Where each arm leaves the body of a crop-spraying drone, spray and wash water must be kept out of the electronics; there are four such places, so 12,000 pieces a year. Measured from the wall's outer face at the arm's mid-height, the opening is 54 mm high and 60 mm wide at the middle, narrowing to 57.2 mm at top and bottom, with 6 mm corners, in a 2.2 mm plastic wall that is split at mid-height and leans 4° inward above and below; the arm passes through its centre, 44 mm wide and 46 mm high with 4 mm corners and sides drafted 1.5°. Frame plates begin 7 mm inside the datum and the next fitting on the arm 20 mm outside it, and the joint sees vibration, sun, farm chemicals and 0 to 50 °C.

The gap is 8 mm at the sides and 4 mm above and below, too uneven for a plain cord. I fill it with one solid collar of EPDM, which stands sun, water and most sprays, pressed in a shut mould.

The bore is 42.8 × 44.8 mm, so the rubber is stretched 0.6 mm a side on the arm. The plug is 0.4 mm larger than the opening all round, and the two wall halves squeeze it as they close, so it needs no glue.

Because the wall leans, its inner face at the top and bottom of the opening lies about 27 × tan 4° + 2.2 = 4.1 mm behind the datum. The plug is 5 mm deep, so it still reaches past the wall there and stays short of the plates. Outside, a lip 3 mm wide and 3 mm thick stops the collar from being pushed in. Its outer edge has a 1 mm chamfer. Its back is flat, so it touches the leaning wall only at mid-height, and stands 27 × tan 4° = 1.9 mm off the cut edge above and below. There it breaks the direct spray, but water that runs down the wall gets behind it, and the plug alone must seal. The plug can do so: above and below the arm its rubber is 27.4 - 22.4 = 5 mm thick and is squeezed into the 4 mm gap, by 20%. A back sloped to the wall would catch the two halves as they close, so I leave it flat.

The model, in FreeCAD:

```python
"""Arm collar. z = 0 on the shell's facet, pointing out along the arm."""

import math
import FreeCAD as App
import Part
from FreeCAD import Vector

SNUG = 0.4
WINDOW_W, WINDOW_H, WINDOW_CORNER = 60, 54, 6
ROOT_H = 46
ROOT_W = 44
COLLAR_LIP, COLLAR_T = 3, 3


def tan(degrees):
    return math.tan(math.radians(degrees))


def outline(points, corners):
    """A closed outline on a plane, with its corners rounded."""
    points = [Vector(x, y, 0) for x, y in points]
    bends = []
    for i, (p, radius) in enumerate(zip(points, corners)):
        back = (points[i - 1] - p).normalize()
        ahead = (points[(i + 1) % len(points)] - p).normalize()
        half = back.getAngle(ahead) / 2
        reach = radius / math.tan(half)
        middle = (back + ahead).normalize() * (radius / math.sin(half) - radius)
        bends.append((p + back * reach, p + middle, p + ahead * reach))

    edges = []
    for i, (start, middle, end) in enumerate(bends):
        if corners[i]:
            edges.append(Part.Arc(start, middle, end).toShape())
        edges.append(Part.LineSegment(end, bends[(i + 1) % len(bends)][0]).toShape())
    return Part.Face(Part.Wire(edges))


def window(grow=0):
    """An arm's opening: widest at the seam, so that both shells draw."""
    w, h = WINDOW_W / 2 + grow, WINDOW_H / 2 + grow
    top = w - h * tan(3)
    return outline([(w, 0), (top, h), (-top, h), (-w, 0), (-top, -h), (top, -h)], [WINDOW_CORNER + grow] * 6)


def root_section(width, height, corner):
    """Across the arm: flat above and below, the sides drafted from the middle."""
    w, h, top = width / 2, height / 2, width / 2 - height / 2 * tan(1.5)
    return outline([(w, 0), (top, h), (-top, h), (-w, 0), (-top, -h), (top, -h)],
                   [0, corner, corner, 0, corner, corner])


collar = window(COLLAR_LIP).extrude(Vector(0, 0, COLLAR_T))
collar = collar.makeChamfer(1, [e for e in collar.Edges if e.CenterOfMass.z > COLLAR_T - 0.01])
collar = collar.fuse(window(SNUG).extrude(Vector(0, 0, -5)))

root = root_section(ROOT_W - 3 * SNUG, ROOT_H - 3 * SNUG, 4)
root.translate(Vector(0, 0, -6))
collar = collar.cut(root.extrude(Vector(0, 0, 12)))

result = collar.removeSplitter()
Part.show(result)
```
